A toothed belt runs on a pulley that has a shoulder at one end only. At the other end something must keep the belt from walking off.

- The pulley's open end has a spigot 32.96 mm across and 1.5 mm long.
- The teeth are 40.2 mm across, and the back of the belt runs at 43.2 mm.
- A fixed plate faces the pulley, 2.5 mm beyond the end of the spigot.
- A fixed hood surrounds the pulley, 49 mm across inside.
- The pulley turns at up to 4,400 rpm. The belt only brushes the part.
- It stays on for the pulley's life.
- 400 a year.

The belt's back runs at 43.2 mm and the hood starts at 49 mm, so the ring's outside must lie between them. At 46 mm it stands 1.4 mm above the belt and clears the hood by 1.5 mm.

It is 1.5 mm thick, flush with the end of the spigot, and keeps the whole 2.5 mm gap to the fixed plate.

The ring is turned from 6061-T6 bar and parted off. Its 33 mm bore slides onto the spigot with 0.04 mm of play, which suits retaining compound; a press fit on so short a seat could tilt it. A 0.4 mm chamfer on one side of the bore leads it on and clears the spigot's inner corner. Tumbling takes off the burrs that would cut the belt.

CAD program (build123d, mm):

```python
"""J4 pulley ring."""

from collections import namedtuple
from math import radians, sin, tan
from build123d import *

LEAD_IN = 0.5
PITCH = {3: 0.5, 4: 0.7, 5: 0.8, 6: 1, 8: 1.25, 10: 1.5, 12: 1.5, 13: 1, 14: 2, 16: 1.5, 32: 1.5}  # 12, 13, 16 and 32 are fine threads, as on glands and torch necks


def corners(points):
    """The corners (u, v, radius) of a closed outline, anticlockwise, each as start, middle, end and centre of its arc."""
    if sum(a[0] * b[1] - b[0] * a[1] for a, b in zip(points, points[1:] + points[:1])) < 0:
        points = points[::-1]
    found = []
    for before, here, after in zip(points[-1:] + points[:-1], points, points[1:] + points[:1]):
        p, r = Vector(*here[:2]), here[2] if len(here) > 2 else 0
        if not r:
            found.append((p, p, p, None))
            continue
        a, b = (Vector(*before[:2]) - p).normalized(), (Vector(*after[:2]) - p).normalized()
        half, inward = radians(a.get_angle(b)) / 2, (a + b).normalized()
        centre = p + inward * (r / sin(half))
        found.append((p + a * (r / tan(half)), centre - inward * r, p + b * (r / tan(half)), centre))
    return found


def outline(points):
    found, edges = corners(points), []
    for (start, middle, end, centre), following in zip(found, found[1:] + found[:1]):
        if centre is not None:
            edges.append(Edge.make_three_point_arc(start, middle, end))
        if (following[0] - end).length > 1e-5:
            edges.append(Edge.make_line(end, following[0]))
    return Face(Wire(edges))


def pad(points, on, amount, taper=0, mode=Mode.ADD):
    extrude(on * outline(points), amount, taper=taper, mode=mode)


def spun(profile, on=Plane.XY):
    """A profile of (radius, height) revolved about the plane's normal."""
    return Solid.revolve(Plane(on.origin, x_dir=on.x_dir, z_dir=-on.y_dir) * outline(profile), 360, Axis(on.origin, on.z_dir))


def turn(profile, on=Plane.XY, mode=Mode.ADD):
    revolve(Plane(on.origin, x_dir=on.x_dir, z_dir=-on.y_dir) * outline(profile), Axis(on.origin, on.z_dir), mode=mode)


CUT = Mode.SUBTRACT
Facing = namedtuple("Facing", "name on points above")
Pocket = namedtuple("Pocket", "name on points depth above", defaults=[0])
Seat = namedtuple("Seat", "name on d depth cored above fit lead_in", defaults=[0, 0, True, True])
LeadIn = namedtuple("LeadIn", "name on d")
Spigot = namedtuple("Spigot", "name on d depth out")


def drill_size(holes):
    return {"tap": round(holes.d - PITCH.get(holes.d, 0), 1), "ream": holes.d - 0.2}.get(holes.kind, holes.d)


def hole_depths(holes):
    """How deep the finished size goes, and how deep the drill's full diameter."""
    if holes.kind == "tap":
        thread = holes.depth + (2.2 * PITCH[holes.d] if holes.through else 0)
        return thread, thread + (0.5 if holes.through else 2 * PITCH[holes.d])
    full = holes.depth + (0.6 if holes.through else 0)
    return full, full + (1 if holes.kind == "ream" and holes.point == 140 else 0)


def machine(cuts):
    for cut in cuts:
        if isinstance(cut, Facing):
            pad(cut.points, cut.on, cut.above + 1, mode=CUT)
        elif isinstance(cut, Pocket):
            pad(cut.points, cut.on.offset(-cut.depth), cut.depth + cut.above + 1, mode=CUT)
        elif isinstance(cut, Spigot):
            r = cut.d / 2
            turn([(r - LEAD_IN - 1, 1), (r, -LEAD_IN), (r, -cut.depth), (cut.out / 2, -cut.depth), (cut.out / 2, 1)], cut.on, CUT)
        elif isinstance(cut, LeadIn):
            turn([(0, -2 * LEAD_IN), (cut.d / 2 - LEAD_IN, -2 * LEAD_IN), (cut.d / 2 + 2 * LEAD_IN, LEAD_IN), (0, LEAD_IN)], cut.on, CUT)
        elif isinstance(cut, Seat):
            r = cut.d / 2
            mouth = [(r, -LEAD_IN), (r + 2 * LEAD_IN, LEAD_IN), (0, LEAD_IN)] if cut.fit and cut.lead_in else [(r, cut.above + 1), (0, cut.above + 1)]
            turn([(0, -cut.depth), (r, -cut.depth), *mouth], cut.on, CUT)
        else:
            (full, drilled), r, core = hole_depths(cut), cut.d / 2, drill_size(cut) / 2
            tip = [(0, -full)] if cut.kind == "flat" else [(0, -drilled - core / tan(radians(cut.point / 2)))]
            pilot = [(core, -drilled), (core, -full)] if drilled > full else []
            hole = spun([*tip, *pilot, (r, -full), (r, cut.above + 0.2), (0, cut.above + 0.2)])
            add([cut.on.location * Pos(u, v) * hole for u, v in cut.at], mode=CUT)


Pulley = namedtuple("Pulley", "teeth d groove deep hub hub_length width spigot ring screw")
PULLEY_5M = Pulley(26, 40.2, 3, 2.1, 46, 10, 11, 33, 1.5, 4)  # HTD 5M; the grooves have the end mill's round root


def pulley_ring_profile(p):
    return [(p.spigot / 2 + 0.4, 0), (p.hub / 2, 0), (p.hub / 2, p.ring), (p.spigot / 2, p.ring), (p.spigot / 2, 0.4)]


p = PULLEY_5M
profile = pulley_ring_profile(p)
cuts = ()

with BuildPart() as piece:
    turn(profile)
    machine(cuts)

result = piece.part
```
